- The padding of a two-person bench cushion in an open hire cart.
- It is glued to a 12 mm plywood board, 843 × 441 mm, whose underside is 353 mm above the floor. A vinyl cloth cover, 1 mm thick, is glued over it.
- The armrest tubes leave 859 mm between them.
- The seat's front edge should be 410 to 450 mm above the floor. Riders should not slide forward when the cart brakes.
- The cover should look quilted, with plain borders at the sides.
- Load: two adults of 80 kg, all day, with many changes of rider.
- Damp and summer heat. 600 a year.

I start from the seat height. Board and padding together make 72 mm at the front, so the seat's front edge is 353 + 72 = 425 mm above the floor. At the back it is 65 mm: the 7 mm fall leans riders slightly toward the backrest. That is only 0.9 degrees, though, and makes up for just 0.016 g of braking. In a hard stop, about 0.4 g, riders would slide on a slippery cover, so the slope alone doesn't meet that need: the vinyl must be a grained one with a friction of at least 0.4 on clothing, also when damp.

Less board and cover, that leaves 59 mm of foam in front and 52 behind. The quilting is part of its shape: nine grooves across, 48 mm apart and 5 mm deep, and one along each side, 350 mm from the middle and 6 mm deep. At least 46 mm remains under the grooves. To keep riders off the board the foam must also be firm enough: 80 kg on about 0.12 m² press with 6.5 kPa on average, so I ask for polyurethane foam that bears 6.5 kPa at 40% compression. That leaves about 28 mm under most of a rider. Under the sit bones the pressure is about two and a half times as high, so the foam must also bear 16 kPa at 70% compression, which leaves about 14 mm there.

Cutting such grooves from block foam 600 times a year would be slow and rough. Foamed in a shut mould, every pad has the same grooves for the cover to be drawn into. The sides lean 2 degrees for release. At 843 mm wide it clears the armrests.

The model, in CadQuery:

```python
"""Cushion foam. z = 0 is the underside of its board, 353 mm above the floor; the seat's front faces -y."""

import cadquery as cq

SIDES = (1, -1)  # left, right
SEAT_W, BOARD_T, COVER_T, PAD_CORNER, PAD_EDGE = 846, 12, 1, 40, 20
CUSHION_L = 444
CUSHION_T = (72, 65)
SEAM_X, SEAM_PITCH, SEAM_R, SEAM_DEPTH = 350, 48, 10, 5


def mean(pair):
    return sum(pair) / 2


def span(pair):
    return pair[1] - pair[0]


def pad_form(length, thickness, inset):
    """An upholstered pad on z = 0, with seams across it and along its side bolsters."""
    top = cq.Plane(origin=(0, 0, mean(thickness)), xDir=(1, 0, 0), normal=(0, -span(thickness), length))
    count = int((length - 3 * PAD_EDGE) / SEAM_PITCH) + 1
    profile = (
        cq.Sketch()
        .rect(SEAT_W - 2 * inset, length - 2 * inset)
        .vertices()
        .fillet(PAD_CORNER - inset)
    )
    above = (
        cq.Workplane(top)
        .workplane(offset=-inset)
        .rect(2 * SEAT_W, 2 * length)
        .extrude(max(thickness))
    )
    pad = (
        cq.Workplane("XY")
        .placeSketch(profile)
        .extrude(max(thickness) + 5, taper=2)
        .cut(above)
        .faces(">Z")
        .edges()
        .fillet(PAD_EDGE - inset)
    )
    side_seams = (
        cq.Workplane("XZ")
        .workplane(offset=-length)
        .pushPoints([(s * SEAM_X, SEAM_R - SEAM_DEPTH - 1) for s in SIDES])
        .circle(SEAM_R + inset)
        .extrude(2 * length)
    )
    cross_seams = (
        cq.Workplane("YZ")
        .workplane(offset=-SEAM_X)
        .pushPoints([((k - (count - 1) / 2) * SEAM_PITCH, SEAM_R - SEAM_DEPTH) for k in range(count)])
        .circle(SEAM_R + inset)
        .extrude(2 * SEAM_X)
    )
    for seams in (side_seams, cross_seams):
        for seam in seams.solids().vals():
            pad = pad.cut(cq.Workplane(obj=seam.moved(top.location)))
    return pad


length = CUSHION_L
thickness = CUSHION_T

board = cq.Workplane("XY").box(SEAT_W, length, BOARD_T, centered=(True, True, False))

result = pad_form(length, thickness, COVER_T).cut(board)
```
